A small gear motor lifts the catch of a lock through this piece, and must be able to leave it lifted with the current off.

Datum: motor shaft axis; z = 0 at the gearbox face, rising along the shaft. "Down" is toward the door.

- Shaft: 3 mm, 2.5 mm over its flat, 10 mm long; a 4 mm boss stands 0.8 mm off the gearbox.
- Catch toe, of steel: rests beside the shaft, 2.7 mm from the axis at z = 6.5. It must be moved out to 5.3 mm by half a turn, and slides to z = 8.6 meanwhile.
- Two fixed posts, one each side, 3.2 to 7 mm from the axis and z = 0 to 3.8, their tops 1.2 mm below it: they may serve as end stops.
- A fixed post stands at z = 10.4, its top 1.6 mm below the axis.
- Floor 6 mm below the axis; free 8 mm above.
- Motor torque up to 30 N mm.
- 30,000 a year.

A round lobe set off the shaft does the lifting. Half the 2.6 mm stroke gives a throw of 1.3 mm, and a radius of 4 mm puts the surface at 2.7 and 5.3 mm. At both ends of the half turn the lobe is at dead centre, so the toe's push has no lever to turn it back. The lobe spans z = 4.7 to 10 and stays under the toe as that slides.

Behind it a lug, 2.4 mm wide and 6 mm long, swings over the top and lands flat on one post or the other.

Acetal slides well on the metal toe without grease, and moulds to shape in one piece. The D-shaped bore is 0.06 mm under the shaft for a press fit; the flat drives it, and the end post keeps it from creeping off. A blind hole in the lobe's thick side evens the wall.

The model, in FreeCAD:

```python
"""Eccentric."""

from math import radians, tan

import FreeCAD as App
import Part
from FreeCAD import Vector

CORE_DRAFT = 1.5
SHAFT_D, SHAFT_FLAT, SHAFT_L = 3, 2.5, 10
THROW, LOBE_R, LOBE_FROM, LUG_W, LUG_L = 1.3, 4, 4.7, 2.4, 3


def peg(at, d, start, end, draft=CORE_DRAFT):
    """A drafted boss or core pin, d across at its root."""
    length = abs(end - start)
    return Part.makeCone(
        d / 2,
        d / 2 - length * tan(radians(draft)),
        length,
        Vector(*at, start),
        Vector(0, 0, end - start),
    )


lug = Part.makeBox(LUG_W, 6, LUG_L, Vector(-LUG_W / 2, 0, LOBE_FROM - LUG_L))
upright = [e for e in lug.Edges if abs(e.tangentAt(e.FirstParameter).z) > 0.99]
lug = lug.makeFillet(0.5, upright)

lobe = peg((0, THROW), 2 * LOBE_R, LOBE_FROM, SHAFT_L, 0.5)

shaft = Part.makeCylinder(SHAFT_D / 2 - 0.03, SHAFT_L).cut(
    Part.makeBox(
        SHAFT_D,
        SHAFT_D,
        SHAFT_L,
        Vector(-SHAFT_D / 2, SHAFT_FLAT - SHAFT_D / 2, 0),
    )
)

eccentric = (
    Part.makeCylinder(2.7, LUG_L, Vector(0, 0, LOBE_FROM - LUG_L))
    .fuse(lug)
    .fuse(lobe)
    .cut(peg((0, 3.1), 1.8, SHAFT_L, LOBE_FROM + 1.2, 1))
    .cut(shaft)
    .removeSplitter()
)

result = eccentric
Part.show(result)
```
